- Gives lift high in the hood of a pool cleaner, so that it sinks upright.
- Sits over the motor can, which sheds about 20 W into the water and must stay washed.
- Datum: the can's axis at mid-length, x along it, z up. The can is 66 across.
- Hood ribs at x ±30 carry the can and are up to 2.3 thick. Hood bosses, 7.2 across and widening upward, stand at x ±30, y ±42.
- Hood ceiling: z 47 at the middle. Inner half width: 38 at z 22, about 48 at z 8.
- Side floats begin at y ±48, below z 0.
- Goes in from below, before the can.
- Depth 2.5 m, water up to 35 °C, 20,000 a year.

Lift counts most at the top, so the float fills what the can leaves free under the crown. Stiff closed-cell foam keeps its volume at 2.5 m. Moulding it in a shut tool gives the curved top and the arch in one step.

It is 52 long, which fits between the hood's ribs and just clears their bosses, and 95 wide at its foot, inside the side floats. Its top follows the hood's ceiling. The volume is about 85 cm³, or 0.8 N of lift before its own weight.

A plain arch against the can would lag the motor. I cut the arch 2.5 mm larger in radius and let three ribs, 5 to 6 mm wide where they touch, stand on the can. Water then passes along between them. The can holds the float up, so it needs no fastener.

CAD program (CadQuery, mm):

```python
"""Middle float. The origin is below the part: the can's axis runs along X at z = PUMP_Z, with its mid-length at x = 0."""

from math import atan2, cos, radians, sin, tan
import cadquery as cq

WALL = 2.5
SHUT_OFF = 5  # the lean of the sides of the ribs that stand on the can, in degrees
HOOD_FOOT = [(87.5, 198, 86.5, 30), (89, 194, 82.5, 27), (92, 190, 79.5, 24), (96, 187, 78, 22), (100.5, 184.5, 77.5, 21), (105, 182, 75.5, 20)]
HOOD_FLANK = [HOOD_FOOT[-1], (160, 154.5, 42, 17)]
HOOD_CREASE = [HOOD_FLANK[-1], (162, 153.5, 39, 15)]
HOOD_CROWN = [HOOD_CREASE[-1], (166.5, 150.5, 38, 16), (171, 147, 36, 17), (176, 142.5, 32, 18), (180.5, 137, 26.5, 17), (184, 131, 21, 15), (186.5, 124, 14.5, 11), (187.5, 117, 8, 7)]
HOOD_TOP = HOOD_CROWN[-1][0]
PUMP_Z = 138
BOSS_Z = 129
CROWN_Z = 131
CROWN_W = 95
MIDDLE_FLOAT = (-26, 26)
COOLING_GAP = 2.5
NOZZLE_X = 184
SOCKET_X = 124
CAN_R = 33


def block(length, width, base, top, draft=1.0):
    """A block that has its size at base and narrows toward top."""
    lean = abs(top - base) * tan(radians(draft))
    return (
        cq.Workplane("XY", origin=(0, 0, base))
        .rect(length, width)
        .workplane(offset=top - base)
        .rect(length - 2 * lean, width - 2 * lean)
        .loft(ruled=True)
    )


def hood_body(inset):
    """The room an inset inside the hood, from its flank up."""
    rows = HOOD_FOOT + HOOD_FLANK[1:] + HOOD_CREASE[1:] + HOOD_CROWN[1:]

    def section(row):
        k = rows.index(row)
        leans = [atan2(b[0] - a[0], a[2] - b[2]) for a, b in zip(rows[k - 1:k + 1], rows[k:k + 2])]
        lean = 0 if k == len(rows) - 1 else sum(leans) / len(leans)
        side = inset * sin(lean)
        return (
            cq.Sketch()
            .rect(2 * (row[1] - side), 2 * (row[2] - side))
            .vertices()
            .fillet(row[3] - side)
            .moved(cq.Location(cq.Vector(0, 0, row[0] - inset * cos(lean))))
            .reset()
            .faces()
            .val()
            .outerWire()
        )

    flank, crease, crown = [
        cq.Workplane(obj=cq.Solid.makeLoft([section(row) for row in band]))
        for band in (HOOD_FLANK, HOOD_CREASE, HOOD_CROWN)
    ]
    return flank.union(crease).union(crown)


def arch(radius, reach=NOZZLE_X):
    """The room that the pump takes under a saddle or a float, open downward."""
    return (
        cq.Workplane("YZ")
        .moveTo(-radius, PUMP_Z)
        .threePointArc((0, PUMP_Z + radius), (radius, PUMP_Z))
        .lineTo(radius + 1, BOSS_Z - 1)
        .lineTo(-radius - 1, BOSS_Z - 1)
        .close()
        .extrude(reach, both=True)
    )


def crown_float(span, room):
    """Fills the hood's crown over the pump, which shuts it in. With the robot's other floats and its ballast,
    it leaves the robot 5 to 6 N heavy in water and puts its buoyancy above its weight, so that it sinks upright."""
    return (
        block(span[1] - span[0], CROWN_W, CROWN_Z, HOOD_TOP)
        .translate((sum(span) / 2, 0, 0))
        .intersect(hood_body(WALL))
        .cut(room)
    )


def cooling_arch():
    """The middle float stands off the can on three ribs, so that water washes the motor all round."""
    room = arch(CAN_R + COOLING_GAP)
    rib = block(SOCKET_X, 9, HOOD_TOP, PUMP_Z, SHUT_OFF)
    for y in (-20, 0, 20):
        room = room.cut(rib.translate((0, y, 0)))
    return room.union(arch(CAN_R))


result = crown_float(MIDDLE_FLOAT, cooling_arch())
```
